In a strap tensioner the handle's pinion drives this gear, and the gear turns the wheel that pulls the strap. Two pawls catch its teeth to hold the tension.

- Pinion: 16 teeth, module 1.75, 20° pressure angle, profile shift 0.3, 12 mm wide; 38.7 mm between axes.
- Reduction of 1.6 to 1.8.
- The load being strapped lies 28.8 mm below the gear's axis and must not be touched.
- Shaft of 19.96 mm diameter with two flats 16.5 mm apart.
- Runs between two walls 23.8 mm apart, with the pinion midway.
- Tooth load 4.0 kN from the pinion, 3.4 kN from a single pawl on half the width.
- Greased, but not sealed from grit.
- 3,000 a year.

With 27 teeth the reduction is 1.69, and a profile shift of 0.3 fills the given centre distance. The tips reach 25.9 mm from the axis, 2.9 mm clear of the load.

The teeth take 4.0 kN on 12 mm of width, and the pawls knock on them at every click. That asks for a hard skin on a tough core: 16MnCr5, turned from bar, hobbed and case-hardened.

The toothed rim matches the pinion's 12 mm. A hub 26 mm across and 23 mm long carries on to both sides, which centres the teeth on the pinion and leaves 0.4 mm to each wall. It also spreads the torque along the shaft's flats. Being smaller than the tooth roots, it lets the hob run out freely.

The bore is broached to 20.1 mm with flats 16.6 mm apart, so the gear slides onto its shaft without a key.

The model, in CadQuery:

```python
"""Gear."""

import math
import cadquery as cq

MODULE, SHIFT, BACKLASH, GEAR_W = 1.75, 0.3, 0.05, 12
GEAR_TEETH, HUB_D = 27, 26
SHAFT_D = 20
FLATS = 16.5
DRIVE_PLAY = 0.1
FORK = (13, 36)


def polar(r, angle):
    return r * math.cos(math.radians(angle)), r * math.sin(math.radians(angle))


def gear_outline(teeth):
    pitch, flank = MODULE * teeth / 2, math.radians(20)
    base, root, tip = pitch * math.cos(flank), pitch + MODULE * (SHIFT - 1.25), pitch + MODULE * (SHIFT + 1)
    half = (MODULE * (math.pi / 2 + 2 * SHIFT * math.tan(flank)) - BACKLASH) / (2 * pitch) + math.tan(flank) - flank
    start = max(base, root + 0.7)
    side = [(r, math.degrees(half - math.tan(a := math.acos(base / r)) + a)) for r in (start, (start + tip) / 2, tip)]
    outline = cq.Workplane("XY").moveTo(*polar(start, -side[0][1]))
    for turn in [k * 360 / teeth for k in range(teeth)]:
        rise, fall, on = ([polar(r, t + way * a) for r, a in side] for t, way in ((turn, -1), (turn, 1), (turn + 360 / teeth, -1)))
        outline = (
            outline.threePointArc(rise[1], rise[2])
            .lineTo(*fall[2])
            .threePointArc(fall[1], fall[0])
            .threePointArc(polar(root, turn + 180 / teeth), on[0])
        )
    return outline.close()


def drive_bore():
    flats = cq.Workplane("XY").box(2 * SHAFT_D, FLATS + DRIVE_PLAY, 2 * GEAR_W)
    return cq.Workplane("XY").circle((SHAFT_D + DRIVE_PLAY) / 2).extrude(GEAR_W, both=True).intersect(flats)


hub = cq.Workplane("XY").circle(HUB_D / 2).extrude((FORK[1] - FORK[0]) / 2, both=True)
gear = gear_outline(GEAR_TEETH).extrude(GEAR_W / 2, both=True).union(hub).cut(drive_bore())

result = gear
```
